- Holds a 13.3 inch touchscreen from behind, in the opening of a printer's front frame.
- Datum: the screen's middle, seen from the front; x to the right, z up.
- Front frame: the opening is 340 wide. M4 threads in its back at x ±178, z ±40.
- Screen: 1.3 kg, M4 threads on a 75 mm square. Its back is level with the frame's back.
- The screen's plugs go in from behind: x 122, z ±12, and x 146, z 12.
- Upright side frames stand behind the front frame, with their inner faces at x ±187.4.
- A finger presses the glass with 5 N. The screen should give way by less than 1 mm.
- Dry bay with electronics, room air.
- Make 300 a year.

Since the backs of screen and frame lie in one plane, a flat strip across the opening is enough, with no bends. It is 370 x 104, which leaves 2.4 mm to the side frames.

Stiffness decides the material. Two windows leave 50 mm of the height, so the section's I is 50 x 1.9³ / 12 = 28.6 mm⁴. The 5 N reach the strip at two lines, 140.5 from the end screws, and bend it by 2.5 x 140.5 x (3 x 356² − 4 x 140.5²) / (24 x 210,000 x 28.6) = 0.7 mm. Aluminium of the same thickness would give three times that and miss the limit. Galvanised sheet needs no paint in a dry bay.

The windows are 100 x 54, from x 58 to 158, and let the plugs through with room for their grips. Only one side has plugs, but both have the window: the part is then symmetrical and can't be fitted the wrong way round. All eight holes are 4.5, for M4 screws.

The part in FreeCAD (millimetres):

```python
"""Screen bridge."""

import FreeCAD as App
import Part
from FreeCAD import Vector

BACK = Vector(0, 1, 0)
SIDES = (-1, 1)


def pair(x, *rows):
    """Places at -x and +x in each row."""
    return [(s * x, v) for v in rows for s in SIDES]


def four(a, b, at=(0, 0)):
    """The corners of a rectangle a x b."""
    return [(at[0] + s * a / 2, at[1] + t * b / 2) for t in SIDES for s in SIDES]


CLEAR = {3: 3.4, 4: 4.5, 5: 5.5, 6: 6.6, 8: 9, 10: 11}
SKIN = 1.9
VESA = 75
BRIDGE_SCREWS = four(356, 80)


def rod(point, way, d, length):
    return Part.makeCylinder(d / 2, length, point, way)


def on_y(y, places):
    return [Vector(x, y, z) for x, z in places]


def rounded_plate(centre, width, height, radius):
    """A plate SKIN thick, from centre towards the back, with round corners."""
    plate = Part.makeBox(width, SKIN, height, centre - Vector(width / 2, 0, height / 2))
    corners = [e for e in plate.Edges if e.BoundBox.YLength > SKIN / 2]
    return plate.makeFillet(radius, corners)


bridge = rounded_plate(Vector(0, 0, 0), 370, 104, 5)
windows = [rounded_plate(p, 100, 54, 10) for p in on_y(0, pair(108, 0))]
holes = [rod(p, BACK, CLEAR[4], SKIN) for p in on_y(0, BRIDGE_SCREWS + four(VESA, VESA))]
bridge = bridge.cut(windows + holes)

result = bridge
Part.show(result)
```
